Deck electronics of a flying stretcher, about 1.5 kg, need a carrier between two frame rails whose inner faces are 443 mm apart, give or take the scatter of welding. Members close the bay fore and aft, 289 mm apart. From the bay's centre and the frame's underside, the rails have M4 threads at x = -115 and 50, 22 mm up, and the belly sheet lies at 0.

On it go a fuse box of 80 x 190 mm at (-62, 0), a converter and a battery of 62 x 110 at (98, -135) and (98, 135), a flight controller at (20, 0) and a circuit board at (96, 0). The three boxes have M4 lugs at their ends in y, with the holes 6 mm beyond the box. The board has four M3 holes, 70 mm apart in x and 114 in y, and the flight controller, 56 x 84 mm, is stuck down on a foam pad. All are fitted from above, with no access from below. It takes landing shocks, and 100 are made a year.

A flat sheet held at two sides would sag in the middle, so the floor gets an edge on every side. I laser-cut it from 1.2 mm 5052-H32, which bends without cracking, and fold up a 22 mm flange along each rail and a 14 mm lip at each end. The lips carry the floor from rail to rail. The corners stay open, with 3 mm relief holes where the bends meet, so nothing needs welding.

The tray is 441.4 mm wide. That leaves 0.8 mm a side for a standard M4 washer, and more or fewer washers take up the frame's scatter. At 280 mm long it clears the end members by 4.5 mm each.

Nobody can hold a nut below, so the floor has holes for pressed-in nuts and board standoffs, and one more for the earth lead. Seven rounded windows take out metal where no screw sits.

The part in FreeCAD (millimetres):

```python
"""Tray. z = 0 is the underside of its floor, 8 mm above the frame's underside; x and y start at the bay's centre."""

import math
import FreeCAD as App
import Part
from FreeCAD import Vector

RIGHT = Vector(0, 1, 0)
BOTH = (-1, 1)
WASHER_T = 0.8  # ISO 7089 M4
CLEAR_M4 = 4.5
CLINCH_M4 = (4, 5.4, 7.9, 2)  # thread, hole, outside, height
TRACK = 468
RAIL_W = 25
CROSS_L = TRACK - RAIL_W
TRAY_L, TRAY_T, TRAY_Z, TRAY_H, TRAY_SCREW_X, TRAY_SCREW_Z = 280, 1.2, 8, 22, (-115, 50), 22
TRAY_LIP, TRAY_NOTCH, TRAY_RELIEF_D = 14, 4, 3  # a lip at each end carries the floor from rail to rail, and the corners are open
TRAY_W = CROSS_L - 2 * WASHER_T
UNIT_LUG = 12
FUSE_BOX, CONVERTER, BACKUP = ((-62, 0), (80, 190, 42)), ((98, -135), (62, 110, 28)), ((98, 135), (62, 110, 38))  # place, size
PILOT_AT = (20, 0)
BOARD_AT = (96, 0)
BOARD_HOLES = (70, 114)
STANDOFF_D = 4.2
TRAY_WINDOWS = [*(((PILOT_AT[0], s * CONVERTER[0][1]), (60, 120)) for s in BOTH), (FUSE_BOX[0], (60, 160)), (BACKUP[0], (42, 80)), (BOARD_AT, (50, 90)),
                *(((-72, s * 162), (84, 76)) for s in BOTH)]
BONDING_AT = (-122, -60)
UNIT_SCREWS = [(x, y + s * (size[1] + UNIT_LUG) / 2) for (x, y), size in (FUSE_BOX, CONVERTER, BACKUP) for s in BOTH]
BOARD_POSTS = [(BOARD_AT[0] + a * BOARD_HOLES[0] / 2, BOARD_AT[1] + b * BOARD_HOLES[1] / 2) for a in BOTH for b in BOTH]


def channel(across, along, width, height, t, length):
    """A channel, open toward z, with inside radii of one thickness."""
    def point(u, v):
        return across * u + Vector(0, 0, v) - along * (length / 2)

    def line(a, b):
        return Part.LineSegment(point(*a), point(*b)).toShape()

    def bend(side, r):
        c = width / 2 - 2 * t
        k = r * math.sqrt(0.5)
        return Part.Arc(point(side * (c + r), 2 * t), point(side * (c + k), 2 * t - k), point(side * c, 2 * t - r)).toShape()

    w, flat = width / 2, width / 2 - 2 * t
    section = Part.Wire([
        line((-w, height), (-w, 2 * t)),
        bend(-1, 2 * t),
        line((-flat, 0), (flat, 0)),
        bend(1, 2 * t),
        line((w, 2 * t), (w, height)),
        line((w, height), (w - t, height)),
        line((w - t, height), (w - t, 2 * t)),
        bend(1, t),
        line((flat, t), (-flat, t)),
        bend(-1, t),
        line((-w + t, 2 * t), (-w + t, height)),
        line((-w + t, height), (-w, height)),
    ])
    return Part.Face(section).extrude(along * length)


def tray_plan():
    """The holes in the tray's floor."""
    holes = []
    for x, y in [*UNIT_SCREWS, BONDING_AT]:
        holes.append(Part.makeCylinder(CLINCH_M4[1] / 2, TRAY_T, Vector(x, y, 0)))
    for x, y in BOARD_POSTS:
        holes.append(Part.makeCylinder(STANDOFF_D / 2, TRAY_T, Vector(x, y, 0)))
    for a in BOTH:
        for b in BOTH:
            at = Vector(a * (TRAY_L / 2 - TRAY_NOTCH), b * (TRAY_W / 2 - TRAY_NOTCH), 0)
            relief = Part.makeCylinder(TRAY_RELIEF_D / 2, TRAY_T, at)
            relief.rotate(at, Vector(0, 0, 1), math.degrees(math.atan2(b, a)))  # the seam lies in the open corner
            holes.append(relief)
    for (x, y), (length, width) in TRAY_WINDOWS:
        window = Part.makeBox(length, width, TRAY_T, Vector(x - length / 2, y - width / 2, 0))
        holes.append(window.makeFillet(10, [e for e in window.Edges if e.BoundBox.ZLength > TRAY_T / 2]))
    return holes


tray = channel(Vector(0, 1, 0), Vector(1, 0, 0), TRAY_W, TRAY_H, TRAY_T, TRAY_L - 2 * TRAY_NOTCH)
tray = tray.fuse(channel(Vector(1, 0, 0), Vector(0, 1, 0), TRAY_L, TRAY_LIP, TRAY_T, TRAY_W - 2 * TRAY_NOTCH)).removeSplitter()
tray = tray.cut(tray_plan())
tray = tray.cut([Part.makeCylinder(CLEAR_M4 / 2, TRAY_W, Vector(x, -TRAY_W / 2, TRAY_SCREW_Z - TRAY_Z), RIGHT) for x in TRAY_SCREW_X])

result = tray.removeSplitter()
Part.show(result)
```
